Three posts stand close together at the right side of a robot's frame, and their heads should move as one.

- Each post is 20 mm square, with an M5 thread 15 mm deep in its end. All three ends are level.
- From the rear post's centre, the front post is 75 mm forward and 6.5 mm inward. The middle post is 31 mm forward and 9 mm outward, and is turned 30 degrees.
- Crossbars meet the inner faces of the rear and front posts. The rear bar's top is 5 mm above the posts' ends.
- A laptop overhangs this place, with its underside 11 mm above the posts' ends.
- People may push the frame's top sideways with 25 N.
- It is in sight and within reach of hands. The need is 20 a year.

This is a flat tie between three screws, so it is one laser-cut aluminium plate, with no bend. I make it 5 mm thick: its top is then flush with the rear crossbar, and 6 mm remain under the laptop.

Each post gets one countersunk M5 screw. The head is about 3 mm deep, so it sinks fully, and a 16 mm screw still reaches 11 mm into the post. Three screws that don't stand in one line hold the heads in place to each other; 25 N is little for them.

The outline follows the posts' outer corners, 0.3 mm inside their faces, so it covers all three ends without touching the crossbars. From corner to corner it runs straight, and so it stands out over the front post's outer face by up to 7 mm and over the rear post's by up to 2 mm. On the outside it runs along the turned post's face. The corners have a 1.5 mm radius, and the plate is tumbled and anodised because hands will touch it.

CAD program (build123d, mm):

```python
"""Right post cap. It ties the three posts of a side together; its origin is on the robot's middle line."""

from build123d import *

CLEAR = {2.5: 2.9, 3: 3.4, 4: 4.5, 5: 5.5}  # ISO 273, medium
SINK = 2.24  # ISO 10642: head over thread
SHELL_GAP = 0.3
PROFILE = 20
PROFILE_R = 1.5
HALF = PROFILE / 2
NEAR_SPAN, FAR_SPAN, CORNER_POST_X, CORNER_POST_TURN = 340, 327, 189, 30
NEAR_Y, FAR_Y, CORNER_POST_Y = -55, 20, -24
CAP_T = 5


def posts(side):
    """The near, far and corner post of one side."""
    return [Pos(side * (NEAR_SPAN / 2 + HALF), NEAR_Y), Pos(side * (FAR_SPAN / 2 + HALF), FAR_Y), Pos(side * CORNER_POST_X, CORNER_POST_Y) * Rot(0, 0, -side * CORNER_POST_TURN)]


near, far, corner = posts(1)
h = HALF - SHELL_GAP
rim = [near * Pos(-h, h), near * Pos(-h, -h), near * Pos(h, -h), corner * Pos(h, -h), corner * Pos(h, h), far * Pos(h, h), far * Pos(-h, h), far * Pos(-h, -h)]
with BuildPart() as cap:
    with BuildSketch() as outline:
        Polygon(*[at.position for at in rim], align=None)
        fillet(outline.vertices(), PROFILE_R)
    extrude(amount=CAP_T)
    with Locations(*[Pos(0, 0, CAP_T) * at for at in (near, far, corner)]):
        CounterSinkHole(CLEAR[5] / 2, SINK * 5 / 2, counter_sink_angle=90)

result = cap.part
```
